- Decorative plate between a cabinet door and the post of its drop pull. It also keeps the post from turning, so that the drop hangs plumb.
- Door: flat wooden strip 18 mm wide and 12 thick, its outer front edge rounded with a radius of 1; the post's axis is 9 from either edge.
- Post: a square neck 6 × 6 with 1.2 corner radii, 1 long, below a round shoulder of 8. A screw from behind draws the shoulder toward the door.
- The drop swings on a pin 3.3 in front of the shoulder. Hanging, its back is 2 in front of the shoulder's plane.
- Pull on the drop: about 3.5 N.
- Old-brass look, traditional; 5,000 a year.

The plate has to be clamped and must not rotate. It is 1.2 mm thick, more than the 1 mm neck, so the post's shoulder bears on the plate before the neck touches wood. A 6.1 mm square hole keys the post with 0.1 mm of play. A spike on the back, 2 mm thick and 3 mm long, enters the door 8.5 mm above the post and keeps the plate itself upright.

The outline is an oval, 11.5 × 18 mm, with a round crest above. That leaves 3.25 mm of wood on each side; toward the door's rounded outer edge, 2.25 mm of it is flat. Small domes, 0.6 mm high, bead the rim; the drop hangs 2 mm out and passes clear of them.

I cast it in zinc, then plate and darken it. Rim, crest and spike come out of one die, and the square hole opens toward the front with 2° of draft.

The part in FreeCAD (millimetres):

```python
"""Pull backplate."""

import math

import FreeCAD as App
import Part
from FreeCAD import Vector

PLATE_W, PLATE_L, PLATE_T, PLATE_DROP, CREST_R, CREST_Y, BEAD_R, BEADS = 11.5, 18, 1.2, 1, 3.7, 8.5, 0.7, 24
SPIKE_D, SPIKE_L = 2, 3  # keeps the backplate upright
SQUARE = 6
SQUARE_R = 1.2
SQUARE_PLAY = 0.1
DRAFT = 2

Z = Vector(0, 0, 1)


def dome(radius, height):
    ball = (radius**2 + height**2) / (2 * height)
    base_angle = math.degrees(math.asin((ball - height) / ball))
    return Part.makeSphere(ball, Vector(0, 0, height - ball), Z, base_angle, 90, 360)


def oval(x_radius, y_radius, z):
    center = Vector(0, -PLATE_DROP, z)
    return Part.Ellipse(center + Vector(0, y_radius, 0), center + Vector(-x_radius, 0, 0), center).toShape()


bead, boss = dome(BEAD_R, 0.6), dome(CREST_R - 1, 1.2)
rim = oval(PLATE_W / 2 - BEAD_R - 0.1, PLATE_L / 2 - BEAD_R - 0.1, PLATE_T)
beads = [rim.valueAt(rim.getParameterByLength(rim.Length * k / BEADS)) for k in range(BEADS)]
beads[21] = Vector(3.869, 4.114, PLATE_T)  # sits slightly off the even spacing

plate = Part.Face(Part.Wire([oval(PLATE_W / 2, PLATE_L / 2, 0)])).extrude(Vector(0, 0, PLATE_T))
part = plate.fuse([
    Part.makeCylinder(CREST_R, PLATE_T, Vector(0, CREST_Y, 0)),
    Part.makeCylinder(1.5, PLATE_T, Vector(0, CREST_Y + CREST_R - 0.7, 0)),
]).removeSplitter()

# drafted square hole: two crossed bars and four conical corners
half = (SQUARE + SQUARE_PLAY) / 2
flat = half - SQUARE_R
spread = PLATE_T * math.tan(math.radians(DRAFT))
profile = Part.makePolygon([
    Vector(-half, -flat, 0),
    Vector(-half - spread, -flat, PLATE_T),
    Vector(half + spread, -flat, PLATE_T),
    Vector(half, -flat, 0),
    Vector(-half, -flat, 0),
])
bar = Part.Face(profile).extrude(Vector(0, 2 * flat, 0))
corner = Part.makeCone(SQUARE_R, SQUARE_R + spread, PLATE_T, Vector(flat, flat, 0), Z, 90)
square = bar.fuse(
    [bar.rotated(Vector(0, 0, 0), Z, 90)]
    + [corner.rotated(Vector(0, 0, 0), Z, 90 * i) for i in range(4)]
).removeSplitter()
part = part.cut(square)

raised = [bead.translated(p) for p in beads if p.y < CREST_Y - CREST_R + 0.7]
raised.append(boss.translated(Vector(0, CREST_Y + 0.3, PLATE_T)))

spike = Part.makeCone(SPIKE_D / 2 - 0.1, SPIKE_D / 2, SPIKE_L, Vector(0, CREST_Y, -SPIKE_L))
part = part.fuse(raised + [spike]).removeSplitter()

result = part
Part.show(result)
```
